This is the body of a one-unit rack power strip, 431 mm long between two ears. Depths count from its front plane, heights from its middle. Front modules slide in from one end. Each has a 2 mm face 41.9 mm high, then grooves from 2.0 to 3.7 mm deep with floors 37.9 mm apart, then hooks 40.9 mm high. Ties on the hooks' backs lie 19.25 to 20.45 mm from the middle, 5.2 to 7.2 mm deep.

Behind them 35 mm of height stays free to 10 mm deep, and 34 mm beyond. A 0.5 mm insulating film, 40.9 mm wide, covers the back. A 2.9 mm tapping screw draws each ear on at 19 mm above and below the middle, 21 mm deep. An M4 earth stud stands in the back, 192 mm left of centre.

The modules must stay hooked under 100 N sideways. The rack allows 44.45 mm of height and 60 mm of depth; we need 20,000 a year.

Every interface except the earth stud runs the full length or opens at the ends, so one extruded section can carry them all. I use 6063-T6, sawn, drilled with one 4 mm hole and anodised black. Anodising insulates, and the housing must be earthed through its stud. So the hole and a circle of 10 mm round it on the inside are masked first, and stay bare for the stud and the washer under its lug. The washer is 8 mm across, so the mask may sit 1 mm off centre. The stud is pressed in after anodising. The outside is 44.4 mm square and the walls are 1.5 mm.

Two ribs 1.4 mm thick and 38.4 mm apart run in the modules' grooves, with 0.15 mm of play in depth on each side. An open channel spreads under a side load. So each wall has a shelf with a 1.1 mm nose that stands 2 mm forward, inside the module's tie and 0.25 mm from it. A wall that moves out catches the tie and is held.

The screw ports are 2.3 mm bores, open to the inside through a 1.3 mm slit, which spares the die a closed hollow. Ribs near the back leave a 0.8 mm slot for the film.

The part in FreeCAD (millimetres):

```python
"""Housing."""

import FreeCAD as App
import Part
from FreeCAD import Vector

HEIGHT = 44.4
DEPTH = 44.4
LENGTH, LIP = 431, 1
WALL = 1.5
RIB_T, RIB_GAP = 1.4, 38.4  # the two ribs that the modules run on
NOSE_T, TIE_T, TIE_H = 1.1, 1.2, 2  # a nose on each wall hooks over a tie on the modules, so that the walls can't spread
PORT_Y, PORT_Z = 19, -21
PORT_D, PORT_SLIT, PORT_W, PORT_GAP = 2.3, 1.3, 5.2, 34.8  # for ST2.9 screws
LINER_SLOT = 0.8
STUD_X = -192
STUD_D = 4
FACE_T = 2
SKIRT = 5.2
GROOVE = 1.7
PLAY = 0.15
RUN = 0.25
HOOK_H = HEIGHT - 2 * (WALL + RUN)
NOSE_GAP, NOSE_H = HOOK_H - 2 * (TIE_T + RUN + NOSE_T), TIE_H + RIB_T
NOSE_Z = -SKIRT - RUN - NOSE_H / 2


def block(y, z, width, thick):
    """A block over the whole length, centred on y and z."""
    return Part.makeBox(LENGTH, width, thick, Vector(-LENGTH / 2, y - width / 2, z - thick / 2))


def rounded(shape):
    """The block with its long edges rounded."""
    return shape.makeFillet(0.4, [e for e in shape.Edges if e.BoundBox.XLength > LENGTH / 2])


def bars(start, end, z, thick):
    """A bar along each wall, from start to end off the middle."""
    y = (start + end) / 2
    return [block(side * y, z, end - start, thick) for side in (-1, 1)]


inside = HEIGHT - 2 * WALL
rib_end = HEIGHT / 2 - 0.5  # within the wall
ribs = [(RIB_GAP, -FACE_T - GROOVE / 2, RIB_T), (PORT_GAP, PORT_Z, PORT_W),
        (RIB_GAP, WALL - DEPTH + LINER_SLOT + RIB_T / 2, RIB_T)]

housing = rounded(block(0, -DEPTH / 2, HEIGHT, DEPTH))
housing = housing.cut(block(0, 0, inside, 2 * (DEPTH - WALL)))
housing = housing.cut(block(0, 0, HEIGHT - 2 * LIP, 2 * (FACE_T + PLAY)))

parts = []
for gap, z, thick in ribs:  # for the modules, the screws and the liner
    parts += [rounded(b) for b in bars(gap / 2, rib_end, z, thick)]

# the noses, each on its rib
parts += [rounded(b) for b in bars(NOSE_GAP / 2, NOSE_GAP / 2 + NOSE_T, NOSE_Z, NOSE_H)]
parts += bars((NOSE_GAP + NOSE_T) / 2, rib_end, NOSE_Z - TIE_H / 2, RIB_T)
housing = housing.multiFuse(parts).removeSplitter()

# the screw ports
housing = housing.cut(block(0, PORT_Z, 2 * PORT_Y, PORT_SLIT))
for y in (-PORT_Y, PORT_Y):
    housing = housing.cut(
        Part.makeCylinder(PORT_D / 2, LENGTH, Vector(-LENGTH / 2, y, PORT_Z), Vector(1, 0, 0))
    )

# the earth stud's hole: mask it, and a circle of 10 round it on the inside, before anodising
housing = housing.cut(Part.makeCylinder(STUD_D / 2, WALL, Vector(STUD_X, 0, -DEPTH)))

result = housing.removeSplitter()
Part.show(result)
```
